On the left flank of a pool robot, a window gives access to the main switch and the charging socket. This cover closes it. The owner presses the switch through it at the pool and opens it only to charge.

Datum: window centre on the skin; x rearward, y up, z outward, in mm.

- Window: 22 wide, 54 high, round-ended, in a 2.5 wall. The pocket floor is at z −6.5.
- Two holes of 4.1 at x −16, y ±11, in recesses 1 deep and 6.8 wide, which run from x −19.4 into the window.
- Switch at y +16: button 8.5 across, standing 3 above the pocket floor.
- Socket at y −16: round flange 10.5 across and 2 high. Its contacts must stay dry 2 m under water; the pocket itself may flood.
- It opens 100° forward, stays attached, and can be gripped with wet fingers.
- Sun and chlorine; 20,000 pieces a year.

One piece has to seal, bend and pass on a push, so it is pressed from silicone, which also stands sun and chlorine.

The skin is about 1.6 mm thick, thin enough to press through. Behind it a 7 mm post reaches down to the switch's button. The post's root ends at z −1.1, at least 0.4 mm inside the curved skin; at z −1.6 it would barely meet the skin and leave a gap of up to about 0.1 mm along its lower side. The rim is 0.25 mm larger than the window all round, so it holds by its own squeeze.

I don't try to seal the whole window. A cup inside the cover has a 10 mm bore and is stretched 5 % over the socket's 10.5 mm flange, with a lead-in at its mouth. Only this small ring has to keep water out.

Two straps lie in the recesses and serve as the hinge. Each ends in a stud with a 4 mm stem and a 5.6 mm head, which is pulled through the 4.1 mm hole. A 2.5 mm thick tab stands out at the rear edge, opposite the straps, for the fingers. Its underside starts inside the skin at x 9 and passes the window's edge about 0.4 mm above the wall; from x 11 it would run about 1 mm into the wall there and push the cover up.

The model, in build123d:

```python
"""Port cover. Hangs on two straps. The main switch is pressed through it, so that the charging socket stays shut at the pool.

Drawn in its place on the robot: x to the robot's left, y rearward from the front axle, z up from the ground. The brief's datum is PORT."""

import math
from functools import cache
from itertools import accumulate
from build123d import *

def tan(angle):
    return math.tan(math.radians(angle))


def polar(r, angle, about=(0, 0)):
    return about[0] + r * math.cos(math.radians(angle)), about[1] + r * math.sin(math.radians(angle))


def both(half):
    """Points on the left, and their mirror images on the right."""
    return [*half, *((-x, *rest) for x, *rest in reversed(half) if x)]


WALL = 2.5
DRAFT = 0.6
SIDES = (1, -1)
SIDE = {
    5: [(143, 70), (141, 120), (138, 165), (130, 210), (113, 252), (90, 289), (61, 329), (28, 361)],
    70: [(141, 70), (139, 120), (136, 165), (127, 210), (109, 252), (87, 291), (59, 331), (28, 362)],
    120: [(136, 70), (134, 120), (130, 165), (121, 210), (103, 252), (83, 292), (55, 332), (26, 363)],
    165: [(120, 70), (118, 120), (114, 165), (106, 210), (92, 252), (73, 291), (48, 330), (21, 360)],
    222: [(90, 70), (87, 120), (84, 165), (79, 210), (70, 250), (56, 285), (34, 323), (13, 352)],
}
PANEL_LEAN = 35
PORT_AT, PORT_SIZE, PORT_STUDS, PORT_TAB = (81, 299.5, 74), (22, 54), [(-16, -11), (-16, 11)], [(-8, -0.5), (9, -0.5), (22, 6), (16, 10)]
PORT_DEEP = 6.5
PORT_PITCH = 32
BUTTON = (8.5, 3)
PORT_CUP, PORT_CUP_Z = (13, 10), (0.2, 6)  # stretched over the charging socket's flange, it keeps the contacts dry
STUD = (4, 5.6, 2.4)


def through(points, knots, count, closed=False):
    """So many points at even steps on the spline that passes the given ones at their knots."""
    laps = (-1, 0, 1) if closed else (0,)  # a closed row runs three times round, so that the middle lap is even at its seam
    steps = [lap * knots[-1] + knot for lap in laps for knot in knots[:len(points)]]
    curve = Edge.make_spline(points * len(laps), parameters=steps).geom_adaptor()
    return [Vector(curve.Value(knots[-1] * k / (count - 1))) for k in range(count)]


def knots_of(rows, closed=False):
    """One spacing for all rows, from their mean steps."""
    steps = [sum((row[(k + 1) % len(row)] - row[k]).length ** 0.5 for row in rows) for k in range(len(rows[0]) - (not closed))]
    return [0, *accumulate(steps)]


def sculpt(rows, inset, axis, count, closed=False, corner=None):
    """A solid whose skin flows through rows of points, moved in by inset. The end rows lie square to axis; open rows are shut by a line, or by two to a corner (y, z)."""
    rows, axis = [[Vector(p) for p in row] for row in rows], Vector(axis)
    up, along = knots_of(list(zip(*rows))), knots_of(rows, closed)
    rows = zip(*(through(list(column), up, count[0]) for column in zip(*rows)))
    grid = [through(list(row), along, count[1], closed) for row in rows]
    last, end, skin = count[0] - 1, count[1] - 1, []
    for i, row in enumerate(grid):
        skin.append([])
        for k, p in enumerate(row):
            way = row[1] - row[-2] if closed and k in (0, end) else row[min(k + 1, end)] - row[max(k - 1, 0)]
            skin[i].append(p + (grid[min(i + 1, last)][k] - grid[max(i - 1, 0)][k]).cross(way).normalized() * inset)
    for i in (0, last):
        level = sum(p.dot(axis) for p in skin[i]) / count[1]
        skin[i] = [p + axis * (level - p.dot(axis)) for p in skin[i]]
    sheet = Face.make_surface_from_array_of_points(skin, tol=0.05, min_deg=3, max_deg=3)
    rims = sheet.edges().sort_by(lambda e: e.center().dot(axis))
    rails = [e if (e @ 1 - e @ 0).dot(axis) > 0 else e.reversed() for e in rims[1:3] if not closed]
    if corner:
        rails = [rails[0], Edge.make_line(((rails[0] @ 0).X, *corner), ((rails[0] @ 1).X, *corner)), rails[1]]
    steps = list(zip(rails, rails[1:]))
    ends = [Face(Wire([e, *(Edge.make_line(a @ t, b @ t) for a, b in steps)])) for t, e in enumerate((rims[0], rims[-1]))]
    return Solid(Shell([sheet, *ends, *(Face.make_surface_from_curves(a, b) for a, b in steps)])).fix()


def outline(points, radius=0):
    """A flat face with these corners, rounded."""
    face = Face(Wire.make_polygon(points))
    face = face if face.normal_at().Z > 0 else Face(Wire.make_polygon(points[::-1]))
    return face.fillet_2d(radius, face.vertices()) if radius else face


def oblong(x0, x1, y0, y1, radius=0):
    return outline([(x0, y0), (x1, y0), (x1, y1), (x0, y1)], radius)


def grown(face, by):
    return Face(face.outer_wire().offset_2d(by, kind=Kind.INTERSECTION)) if by else face


def prism(face, z0, z1, draft=0.0):
    """A face drawn from z0 to z1; it narrows on the way by the draft."""
    face = Pos(0, 0, z0) * (face if (face.normal_at().Z > 0) == (z1 > z0) else -face)
    return Solid.extrude_taper(face, (0, 0, z1 - z0), draft) if draft else Solid.extrude(face, (0, 0, z1 - z0))


def post(d, z0, z1, draft=DRAFT):
    """A round post or hole, d across at z0; it narrows toward z1 by the draft."""
    base, high = Plane((0, 0, z0), (1, 0, 0), (0, 0, z1 - z0)), abs(z1 - z0)
    return Solid.make_cone(d / 2, d / 2 - high * tan(draft), high, base) if draft else Solid.make_cylinder(d / 2, high, base)


def tube(outside, inside, z0, z1, draft=DRAFT):
    """A round wall that thins toward z1."""
    return post(outside, z0, z1, draft) - post(inside, z0, z1, -draft)


def lengthwise(face, y0, y1, draft=0.0):
    """A front view, drawn as (x, z), carried from y0 to y1."""
    return Plane.XZ * prism(face, -y0, -y1, draft)


def on_panel(x, y, z):
    """A place on the tail's left side: its x runs rearward along the skin, its y up, and its z out the way the side panel goes on."""
    return Plane((x, y, z), (*polar(1, PANEL_LEAN + 90), 0), (*polar(1, PANEL_LEAN), 0)).location


PORT = on_panel(*PORT_AT)
SWITCH_AT, SOCKET_AT = (PORT * Pos(0, way * PORT_PITCH / 2, -PORT_DEEP) for way in SIDES)


@cache
def tail_sides(inset=0.0):
    return sculpt([[(x, y, z) for x, y in both(plan)] for z, plan in SIDE.items()], inset, (0, 0, 1), (15, 61))


def stadium(width, height):
    return oblong(-width / 2, width / 2, -height / 2, height / 2, width / 2 - 0.5)


def stud(reach):
    """A rubber stud up from z = 0, whose head is pulled through a wall so thick."""
    return post(STUD[0], 0, reach, 0) + post(STUD[1], reach, reach + STUD[2], 30)


def port_window(grow=0.0):
    return PORT * prism(grown(stadium(*PORT_SIZE), grow), 0.5 - PORT_DEEP, 5, -DRAFT)


def port_straps(grow=0.0):
    """The port cover's two hinge straps, sunk in the side panel."""
    return [PORT * Pos(*at) * prism(grown(oblong(-3.2, 8, -3.2, 3.2, 3), grow), -4, 4) - tail_sides(1) for at in PORT_STUDS]


@cache
def port_studs():
    """Where the port cover's two studs enter the side panel, z inward."""
    rays = [Axis(Plane(PORT * Pos(*at)).origin, Plane(PORT).z_dir) for at in PORT_STUDS]
    return [on_panel(*max((p for p, _ in tail_sides().find_intersection_points(ray)), key=lambda p: p.X)) * Rot(180, 0, 0) for ray in rays]


with BuildPart() as cover:
    add(port_window(0.25).fuse(*port_straps()) & tail_sides(-0.2))
    add(port_window(-1.3) & tail_sides(1.4), mode=Mode.SUBTRACT)
    add([place * Pos(0, 0, 0.4) * stud(WALL - 0.3) for place in port_studs()])
    add([PORT * lengthwise(outline(PORT_TAB), -1.25, 1.25), SWITCH_AT * post(BUTTON[0] - 1.5, BUTTON[1], PORT_DEEP - 1.1, 0)])  # tab and post are both rooted inside the skin
    with Locations(SOCKET_AT):
        add(tube(*PORT_CUP, *PORT_CUP_Z, 0))
        add(post(PORT_CUP[1] + 0.8, PORT_CUP_Z[0], PORT_CUP_Z[0] + 0.5, 45), mode=Mode.SUBTRACT)  # lead-in

result = cover.part
```
